- **Function:** a threaded anchor in the middle of a flute's key cup, so that a repairer can change the pad with a screwdriver.
- **Datum:** the cup's inner floor, of nickel silver, flat over 10.9 mm.
- **Pad:** felt, 2.7 mm thick, with a 4.0 mm hole. Its back is 1.0 mm from the datum, where a card ring with an 8.4 mm hole backs it; its face is 3.7 mm from the datum.
- **Clamp:** a washer, 10 mm across and 0.3 mm thick, with an M1.6 × 3 screw. It should lie flush with the pad's face and seal the pad's hole.
- **Heat:** the anchor is fixed before the pad goes in, and may see a flame.
- **Environment:** condensed breath.
- **Quantity:** 10 per flute, 10,000 a year.

The washer has to squeeze the felt to seal its hole, but must not crush it when the screw is driven home. So the part is a hard stop, 3.4 mm high, and the washer lands on it 0.3 mm below the pad's free face. The felt is pressed from 2.7 to 2.4 mm, or 11%, and the washer ends flush.

A boss of 3.8 mm passes the pad's 4.0 mm hole. Behind it, a flange 8 mm across and 1.0 mm thick fills the space level with the card ring. It gives 48 mm² for silver solder, where the boss alone would give 9 mm².

The M1.6 thread runs right through. After the washer, 2.7 mm of screw is engaged and 0.7 mm of hole is left, so the screw can't bottom. At 10,000 a year it is turned from nickel silver bar, tapped and parted off in one set-up.

CAD program (CadQuery, mm):

```python
"""Spud. Its boss is shorter than the pad is thick, so that the washer seals the pad's hole.

z = 0 is the end that the washer lands on; z runs toward the cup's floor, the datum, which is at z = 3.4.
"""

import cadquery as cq

SCREW_D = 1.6
CUP_T, CUP_H, CUP_SINK = 0.5, 3.8, 0.5
PAD_T = 2.7
PAD_PROUD = 0.9
PAD_SQUEEZE = 0.3  # depth of the washer's bite into the pad
CUP_FLOOR = CUP_H - CUP_SINK - CUP_T
SPUD_H = CUP_FLOOR + PAD_PROUD - PAD_SQUEEZE
SPUD_D = 3.8
SPUD_FLANGE = 8

boss = PAD_T - PAD_SQUEEZE

result = (
    cq.Workplane("XY")
    .circle(SPUD_D / 2)
    .circle(SCREW_D / 2)
    .extrude(boss)
    .union(
        cq.Workplane("XY", origin=(0, 0, boss))
        .circle(SPUD_FLANGE / 2)
        .circle(SCREW_D / 2)
        .extrude(SPUD_H - boss)
    )
)
```
